On a 33 kV fuse cutout, a bent steel bar holds two insulators in a V. Two of these parts, one near each edge of the bar, brace its corner so that the upper contact stays in line with the fuse holder.
- The bar is 60 mm wide and 10 mm thick. Its inner faces stand at 108° and join in a 12 mm radius. Distances run along each face from where the two would meet.
- The faces are flat from 9 to 66 mm.
- M8 bolt heads stand on the bar's centreline at 19 and 47 mm. Keep the middle 40 mm of the width open for a socket.
- A load-break tool pulls 150 N at 0.47 m from the corner, which tries to open it with 70 Nm. The contact is 0.47 m out.
- Outdoors, in rain and salt.
- 12,000 a year.

The bar is strong enough alone, but it is springy. Over about 94 mm of its length, 70 Nm would turn it by 70,000 × 94 / (206,000 × 5,000) = 0.006 rad, which is nearly 3 mm at the contact. A plate across the corner closes a triangle and stops most of that.

Each plate is a trapezoid of 5 mm mild steel, 16 mm deep, 98 mm along its long side and 54 mm along the short one. Its two sloping ends lie on the bar's flats from 33 to 61 mm, which gives 27 mm of weld at each end. It stays out of the corner, where it would have a short lever and would have to follow the 12 mm radius. About 30 mm from the bend, the pair shares 70 Nm / 0.03 m = 2.3 kN, or some 15 MPa over two 16 × 5 mm sections.

Set flush with the bar's edges, the plates leave 50 mm between them for the socket. With four straight sides they are blanked from strip in one hit, and are galvanised with the bar.

The part in build123d (millimetres):

```python
"""Stiffener.

The origin is where the axes of the two insulators cross; the bar's inner faces would meet at x = 55.6, y = 0.
"""

from math import cos, dist, radians, tan
from build123d import *

HALF_V = 36
BASE_T = 10
SEAT = 55
RIB_X, RIB_T = (20, 36), 5


def outline(corners):
    """A polygon; a corner's third number is its radius."""
    with BuildSketch() as sketch:
        Polygon(*[corner[:2] for corner in corners], align=None)
        for radius in {corner[2] for corner in corners if len(corner) == 3}:
            places = [corner[:2] for corner in corners if corner[2:] == (radius,)]
            fillet([v for v in sketch.vertices() if any(dist((v.X, v.Y), place) < 0.01 for place in places)], radius)
    return sketch.sketch


def mirrored(half):
    return half + [(x, -y, *radius) for x, y, *radius in half[::-1]]


def stiffener_outline():
    apex = (SEAT - BASE_T) / cos(radians(HALF_V))
    return mirrored([(x, (apex - x) / tan(radians(HALF_V))) for x in RIB_X])


with BuildPart() as stiffener:
    extrude(outline(stiffener_outline()), RIB_T, dir=(0, 0, 1))

result = stiffener.part
```
